Please design the rear half of a keystone locket fob, 300 a year, gold in look. Origin: centre of the front's compass, in the seam plane; y toward the chain; mm.

- Front half: meets it at z = 0. Foot at y −11.8, crown at 12.2 on radius 17.5, sides leaning 8° and 9.42 from the origin, corners 1.2.
- Hinge: axis in the seam, 0.4 inside the left side. Tubes of diameter 2: one 7.5 long turns at mid-side; beyond it two 5 long are fixed here. Opens 160°.
- Eye: fixed here, 3.9 outside, wire 0.9 × 1.8, centred at (0, 14, −0.95); pulls 30 N along y.
- Catch: mid-right, a sprung nose 3 wide, centred 1.63 down, reaches within 0.75 of the side. It must hold the halves together.
- Picture pack: 0.85 thick, 1.1 inside the outline at top and foot, 2.3 at the sides. Two sprung tabs in its top 0.4, their edges straight for 2 between ends of radius 1 and reaching within 0.5 of the outline, 12° left of the crown and at x −2.8 on the foot, hold it down.

At 300 a year I mill the shell in one piece from brass C260 bar and gild it; dies wouldn't pay. It is 2.6 mm deep with a 0.5 mm floor.

The walls follow what they hold. Top and foot are 1 mm. The sides are 2.2 mm: the hinge relief reaches 1.65 mm into the left one, and the right one takes the catch nick.

The groove is 2.1 mm, a 0.05 mm solder gap round the fixed tubes; reliefs of 2.5 mm keep solder off the turning one. Bevels 10° off the vertical meet the front's at 160°.

All three nicks are dovetails with 30° flanks, so a sprung nose or tab pressing outward is also drawn down. Lead-ins above them push the springs back on entry. Behind the tab nicks under 0.4 mm of wall is left.

The eye sits in a 1 mm channel in a saddle that rises 0.4 mm above the crown, blended with 0.8 mm radii.

The model, in FreeCAD:

```python
"""Back shell."""

import FreeCAD as App
import Part
from FreeCAD import Vector
from math import cos, radians, sin, sqrt, tan


def shift(x, y=0, z=0):
    return App.Placement(Vector(x, y, z), App.Rotation())


def turn(angle, axis=Vector(0, 0, 1)):
    return App.Placement(Vector(0, 0, 0), App.Rotation(axis, angle))


TOP, FOOT, FOOT_W = 12.2, 11.8, 15.7
TAPER, ARCH_R, CORNER_R, EDGE_R = 8, 17.5, 1.2, 0.4
FRONT_H, BACK_H, SKIN = 3, 2.6, 0.5
BACK_WALLS = (1, 2.2, 2.2)
POCKET_R = 0.8
ARCH_Y = TOP - ARCH_R
SIDE = FOOT_W / 2 * cos(radians(TAPER)) + FOOT * sin(radians(TAPER))
LEFT = turn(TAPER) * shift(-SIDE)
RIGHT = turn(-TAPER) * shift(SIDE)
MIDDLE_L = 7.5
END_L = 5
GROOVE_D = 2.1
HINGE_IN = 0.4
RELIEF_D, END_PLAY, OPENING = 2.5, 0.05, 160
HINGE_L = MIDDLE_L + 2 * (END_PLAY + END_L)
HINGE = LEFT * shift(HINGE_IN)
BACK_RELIEFS = [k * (HINGE_L + MIDDLE_L) / 2 for k in (-1, 0, 1)]
TONGUE_W = 3
LIP_IN = 1.3
BITE = 0.3
RAMP, DOVETAIL_D, LEAD_W, LEAD_R, NICK_PLAY = 30, 6, 0.6, 1, 0.3  # flanks and lead-ins of the nicks
LIP_Z = -LEAD_W / tan(radians(RAMP))
CARD_T = 0.2
COVER_T = 0.25
RETAINER_T = 0.4
TAB_W = 2
TAB_LEAD = 45
TAKE_UP = 0.15
TAB_ANGLE, TAB_X = 12, 2.8  # they lie left of the middle, clear of the eye
TABS = [
    shift(0, ARCH_Y) * turn(90 + TAB_ANGLE) * shift(ARCH_R - BACK_WALLS[0]),
    shift(-TAB_X, BACK_WALLS[0] - FOOT) * turn(-90),
]
CARD_Z = SKIN - BACK_H
RETAINER_Z = CARD_Z + CARD_T + COVER_T
EYE_R = 1.5
EYE_Y = 14
SADDLE_W, SADDLE_RISE, SADDLE_R = 2.8, 0.4, 0.8
EYE_Z = -0.95
SADDLE_H = 2.15
CHANNEL_W = 1
CHANNEL_H = -2 * EYE_Z


def upright_edges(shape):
    return [e for e in shape.Edges if abs(e.tangentAt(e.FirstParameter).z) > 0.999]


def outline_face(curves):
    return Part.Face(Part.Wire([c.toShape() for c in curves]))


def keystone(height, corner=CORNER_R, walls=(0, 0, 0)):
    """The outline of the case, drawn in by the walls at the ends, left and right, and extruded."""
    ends, left, right = walls
    foot, top = ends - FOOT, 2 * TOP

    def reach(wall, y):
        return (SIDE - wall + y * sin(radians(TAPER))) / cos(radians(TAPER))

    arch = Part.makeCylinder(ARCH_R - ends, -height, Vector(0, ARCH_Y, height))
    corners = [
        Vector(-reach(left, foot), foot, 0),
        Vector(reach(right, foot), foot, 0),
        Vector(reach(right, top), top, 0),
        Vector(-reach(left, top), top, 0),
    ]
    wedge = Part.Face(Part.makePolygon(corners + corners[:1])).extrude(Vector(0, 0, height))
    block = wedge.common(arch)
    return block.makeFillet(corner, upright_edges(block))


def hinge_bed(reliefs):
    """The groove for the knuckles, the bevels that meet flat when the locket is open, and the reliefs, which stop the solder."""
    x, y = FRONT_H * cos(radians(OPENING / 2)), FRONT_H * sin(radians(OPENING / 2))
    bed = Part.makeCylinder(GROOVE_D / 2, 2 * TOP, Vector(0, -TOP, 0), Vector(0, 1, 0))
    corners = [Vector(0, -TOP, 0), Vector(-x, -TOP, y), Vector(-x, -TOP, -y)]
    bevels = Part.Face(Part.makePolygon(corners + corners[:1])).extrude(Vector(0, 2 * TOP, 0))
    bed = bed.fuse(bevels)
    r, half = RELIEF_D / 2, MIDDLE_L / 2
    d = r / sqrt(2)
    for mid in reliefs:
        start, end = Vector(0, mid - half - r, 0), Vector(0, mid + half + r, 0)
        low, high = Vector(-r, mid - half, 0), Vector(-r, mid + half, 0)
        relief = outline_face([
            Part.Arc(start, Vector(-d, mid - half - d, 0), low),
            Part.LineSegment(low, high),
            Part.Arc(high, Vector(-d, mid + half + d, 0), end),
            Part.LineSegment(end, start),
        ]).revolve(Vector(0, 0, 0), Vector(0, 1, 0), 360)
        bed = bed.fuse(relief)
    bed = bed.removeSplitter()
    bed.Placement = HINGE
    return bed


def nicks():
    """Dovetails and lead-ins for the tongue and the two tabs: middle of the wide face, straight length, width, height and slope."""
    slope, dovetails, lead_ins = tan(radians(RAMP)), [], []
    upside_down = turn(180, Vector(0, 1, 0))
    lips = [(RIGHT * shift(-LIP_IN), TONGUE_W, LIP_Z, CARD_Z, RAMP)]
    lips += [(tab, TAB_W, RETAINER_Z + RETAINER_T + BITE / slope, RETAINER_Z - TAKE_UP, TAB_LEAD) for tab in TABS]
    for lip, width, lip_z, floor_z, lead in lips:
        length, undercut = width + 2 * NICK_PLAY, (lip_z - floor_z) * slope
        dovetails.append((lip * shift(undercut - DOVETAIL_D / 2, 0, floor_z), length, DOVETAIL_D, -floor_z, RAMP))
        lead_ins.append((lip * shift(LEAD_W - LEAD_R) * upside_down, length, 2 * LEAD_R, -lip_z, lead))
    return dovetails + lead_ins


def tapered_slot(length, width, height, slope):
    """A slot along y that narrows upwards, with half a cone at each end."""
    wide = width / 2
    narrow = wide - height * tan(radians(slope))
    y = length / 2
    corners = [Vector(-wide, -y, 0), Vector(wide, -y, 0), Vector(narrow, -y, height), Vector(-narrow, -y, height)]
    middle = Part.Face(Part.makePolygon(corners + corners[:1])).extrude(Vector(0, length, 0))
    end = Part.makeCone(wide, narrow, height, Vector(0, y, 0), Vector(0, 0, 1), 180)
    other_end = end.rotated(Vector(0, 0, 0), Vector(0, 0, 1), 180)
    return middle.multiFuse([end, other_end]).removeSplitter()


def saddle():
    """The outline of the back, with the blended foot of the eye, extruded."""
    above = Part.makeBox(2 * TOP, TOP, 2 * TOP, Vector(-TOP, TOP + SADDLE_RISE, -TOP))
    foot = Part.makeBox(SADDLE_W, SADDLE_W, SADDLE_H, Vector(-SADDLE_W / 2, TOP - SADDLE_W / 2, -SADDLE_H))
    block = keystone(-SADDLE_H).fuse(foot).removeSplitter()
    # the two inner corners, next below the two outer ones
    inner = sorted(upright_edges(block), key=lambda e: e.CenterOfMass.y)[-4:-2]
    return block.makeFillet(SADDLE_R, inner).cut(above)


# in one piece with its frame, and plain outside
shell = keystone(-BACK_H)
back = min(shell.Faces, key=lambda f: f.CenterOfMass.z)
shell = shell.makeFillet(EDGE_R, back.Edges)
shell = shell.fuse(saddle()).removeSplitter().cut(keystone(CARD_Z, POCKET_R, BACK_WALLS))
for place, length, width, height, slope in nicks():
    nick = tapered_slot(length, width, height, slope)
    nick.Placement = place
    shell = shell.cut(nick)

# channel for the eye
inside, outside = EYE_R - CHANNEL_W / 2, EYE_R + CHANNEL_W / 2
straight = CHANNEL_H - CHANNEL_W / 2
channel = outline_face([
    Part.LineSegment(Vector(inside, EYE_Y, straight), Vector(inside, EYE_Y, -straight)),
    Part.Arc(Vector(inside, EYE_Y, -straight), Vector(EYE_R, EYE_Y, -CHANNEL_H), Vector(outside, EYE_Y, -straight)),
    Part.LineSegment(Vector(outside, EYE_Y, -straight), Vector(outside, EYE_Y, straight)),
    Part.Arc(Vector(outside, EYE_Y, straight), Vector(EYE_R, EYE_Y, CHANNEL_H), Vector(inside, EYE_Y, straight)),
]).revolve(Vector(0, EYE_Y, 0), Vector(0, 0, 1), 360)
shell = shell.cut(channel).cut(hinge_bed(BACK_RELIEFS))

result = shell.removeSplitter()
Part.show(result)
```
